- Sets the front position of a motor's rotor: it passes thrust from the rotor to a washer that runs on the front bushing.
- Datum: the washer's rear face, z rearward.
- Washer: 6.8 mm outside, 3.3 mm bore, flat.
- Rotor's end insulator: a flat hub end at z 1.55, about 6.1 mm across.
- Shaft: a 3.175 mm journal leads to a 3.28 mm knurl that starts at z 0.
- Live end turns begin 1.2 mm behind the hub's end, close round the hub. They need 2.5 mm of creepage to anything at the shaft's potential.
- Thrust in a parcel drop: 78 N forward. Speed up to 15,600 rpm.
- 500,000 a year.

A metal ring would do for the thrust but not for the insulation. It would bring the shaft's potential out to the hub's rim, 1.2 mm from the live end turns. In glass-filled nylon the path continues down the hub's end face to the shaft, which adds about 1.4 mm. So it is a moulded ring.

It is 1.55 mm long, the full distance between washer and hub, and 6.4 mm across, just inside the washer's rim. Its front face has about 22 mm² of flat, so 78 N presses with 3.6 MPa. That face keeps a full outer edge; the rear edge is chamfered by 0.2 mm.

The 3.25 mm bore slides over the journal and grips the knurl by 0.03 mm. Chamfers at both ends of the bore lead it on.

The part in CadQuery (millimetres):

```python
"""Spacer. Of resin, since it lies close to the end turns."""

import cadquery as cq

CAN_T = 1
BOSS_H = 3.5
RESIN_BORE = 3.25
BUSH_L = 3.5
WASHER_T = 0.8
SPACER_D, RING_CHAMFER = 6.4, 0.2
END_PLAY = 0.3
STACK_Z = 9.5
INSULATOR_T = 2
INSULATOR_HUB_L = 4
FRONT_BUSH_Z = CAN_T - BOSS_H
SPACER_Z = FRONT_BUSH_Z + BUSH_L + END_PLAY / 2 + WASHER_T
SPACER_L = STACK_Z - INSULATOR_T - INSULATOR_HUB_L - SPACER_Z


def turned(points):
    """A solid of revolution about z from (radius, z) corners."""
    return cq.Workplane("XZ").polyline(points).close().revolve(360, (0, 0), (0, 1))


bore, r, c = RESIN_BORE / 2, SPACER_D / 2, RING_CHAMFER

result = turned([(bore, c), (bore + c, 0), (r, 0), (r, SPACER_L - c), (r - c, SPACER_L), (bore + c, SPACER_L), (bore, SPACER_L - c)])
```
